Design the body of a slide-in drone battery. It holds a cell block 86 wide, 71 high and 147 long (1.95 kg), with two 5 mm foam pads above and two below, each 36 wide and each pair 4 apart, that must be lightly squeezed.

From the middle of its front opening: the bay is 94 mm wide, runs from z = -41.5 to 42 and is 175.5 deep; its lower corners are filled 5.5 mm on the slant, so that a pack enters one way up only. A face plate closes the front with 2.9 mm tapping screws at (±40.5, ±37). Behind the plate a latch, 16 mm wide, works 12.5 mm deep into the case and rises through its top, under which its wings, 24 mm across, stop it. Rain gets in there and must not reach the cells. A 2 mm gauge lead has to pass from the cells, between the lower pads, to the face. The far end gets a 2 mm bonded cap; between it and the cells, a protection board and the socket need 11 mm. Flight adds up to 2 g. Yearly need: 160.

The case needs two rooms, a wet one for the latch and a dry one for the cells, each open at its own end. A mould would want a core from both sides; at 160 a year PA12 printed from powder is cheaper and needs no draft.

Outside it is 93 x 83 mm and 173 long before the cap, with 2 mm walls and lower corners cut by 6 mm to pass the bay's fillings. Inside height is 79 mm against 81 for cells and pads, so each pad gives 1 mm. The cells have 1.5 mm on either side, but at their lower edges only 0.5 mm to the slanted walls, which they touch if they sink 0.7 mm. A strip of 0.2 mm insulating tape along each of these edges keeps the cells from chafing there.

A 1.5 mm wall stands 12.75 mm behind the front and parts the rooms. The top is notched 16.5 mm wide for the latch. Two 2.5 mm drains empty the wet room, and a third hole low in the wall passes the gauge's lead, to be potted.

With the cap bonded and that hole potted, a dry room without a vent would hold the gas of a failing lithium cell until the case burst. So the wall has a 10 mm hole at x = 26, z = 0, covered on the wet side by a self-adhesive waterproof vent membrane, 18 mm across, that gas can push off. In a flat wall the cells would stand at most 0.75 mm behind this hole and leave the gas 24 mm² round its edge, or nothing if they slid forward. Round the hole the wall therefore steps 3 mm toward the front, 54 mm high inside and open to the 1.5 mm gap beside the cells, which lets in 81 mm² against the hole's 79.

From the wet room the gas must get outside, and the two drains give it only 10 mm²; so the face plate's designer is asked for two 10 mm holes, at x = ±39, z = 0. Either is enough if the loose membrane covers the other.

Thick pads in the front corners hold the face's screws in 2.3 mm pilots, 10 mm deep.

The part in FreeCAD (millimetres):

```python
"""Battery case. A wall parts the latch's wet room from the cells, which go in from the far end."""

import math

import FreeCAD as App
import Part
from FreeCAD import Vector


def both(points):
    """Each point, and its mirror image across x = 0."""
    return [(side * p[0], *p[1:]) for p in points for side in (1, -1)]


def grid(dx, dy, x=0, y=0):
    """The corners of a rectangle about (x, y)."""
    return [(x + i * dx / 2, y + j * dy / 2) for i in (1, -1) for j in (1, -1)]


WALL = 2
PILOT = 2.3  # for 2.9 tapping screws
DRAIN_D = 2.5
TUNNEL_WALL = 1.5
PACK_W, PACK_H, PACK_LEN = 93, 83, 175
PACK_KEY = 6
FACE_SCREWS = grid(81, 74)
CELLS = (86, 147, 71)
CELL_PAD_X = 20
LATCH_HALF = 8
LATCH_PLAY = 0.25
LATCH_BACK = 12.5
VENT_X, VENT_D = 26, 10  # an 18 mm membrane covers it on the wet side; a failing cell's gas pushes that off
VENT_ROOM = 27  # half the height of the room before the vent

AFT = Vector(0, 1, 0)
UP = Vector(0, 0, 1)


def whole(half):
    """A symmetric outline from its right half."""
    return [*half, *[(-x, z) for x, z in reversed(half)]]


def slab(x0, x1, y0, y1, z0, z1):
    """A block between two corners."""
    return Part.makeBox(x1 - x0, y1 - y0, z1 - z0, Vector(x0, y0, z0))


def holes(points, d, length, direction):
    """Cylinders that start at the points."""
    return [Part.makeCylinder(d / 2, length, Vector(*p), direction) for p in points]


def pack_section(y, inset=0):
    w, h = PACK_W / 2 - inset, PACK_H / 2 - inset
    key = PACK_KEY - inset * (2 - math.sqrt(2))
    points = [Vector(x, y, z) for x, z in whole([(w - key, -h), (w, key - h), (w, h)])]
    return Part.Face(Part.makePolygon(points + points[:1]))


wet = LATCH_BACK + LATCH_PLAY

case = pack_section(0).extrude(AFT * (PACK_LEN - WALL))
case = case.makeFillet(WALL, [e for e in case.Edges if e.BoundBox.YLength > 1])
for y, length in ((0, wet), (wet + TUNNEL_WALL, PACK_LEN)):
    case = case.cut(pack_section(y, WALL).extrude(AFT * length))

screw_room = pack_section(0, WALL / 2).extrude(AFT * wet)
blocks = [screw_room.common(slab(x - 4.5, x + 4.5, 0, wet, z - 3.5, z + 3.5)) for x, z in FACE_SCREWS]
case = case.fuse(blocks).removeSplitter()
case = case.cut(holes([(x, 0, z) for x, z in FACE_SCREWS], PILOT, 10, AFT))
case = case.cut(slab(-LATCH_HALF - LATCH_PLAY, LATCH_HALF + LATCH_PLAY, 0, wet, 0, PACK_H))
case = case.cut(holes(both([(CELL_PAD_X, wet / 2, -PACK_H)]), DRAIN_D, PACK_H, UP))
case = case.cut(holes([(0, wet, -CELLS[2] / 2 - 2)], DRAIN_D, TUNNEL_WALL, AFT))

# round the vent the wall steps forward, so that the cells can't cover it and gas comes in from beside them
case = case.fuse(slab(VENT_X - 10, PACK_W / 2 - WALL / 2, wet - 2 * TUNNEL_WALL, wet + 1, -VENT_ROOM - TUNNEL_WALL, VENT_ROOM + TUNNEL_WALL)).removeSplitter()
case = case.cut(slab(VENT_X - 10 + TUNNEL_WALL, PACK_W / 2 - WALL, wet - TUNNEL_WALL, wet + WALL, -VENT_ROOM, VENT_ROOM))
case = case.cut(holes([(VENT_X, wet - 2 * TUNNEL_WALL, 0)], VENT_D, 2 * TUNNEL_WALL, AFT))

result = case.removeSplitter()
Part.show(result)
```
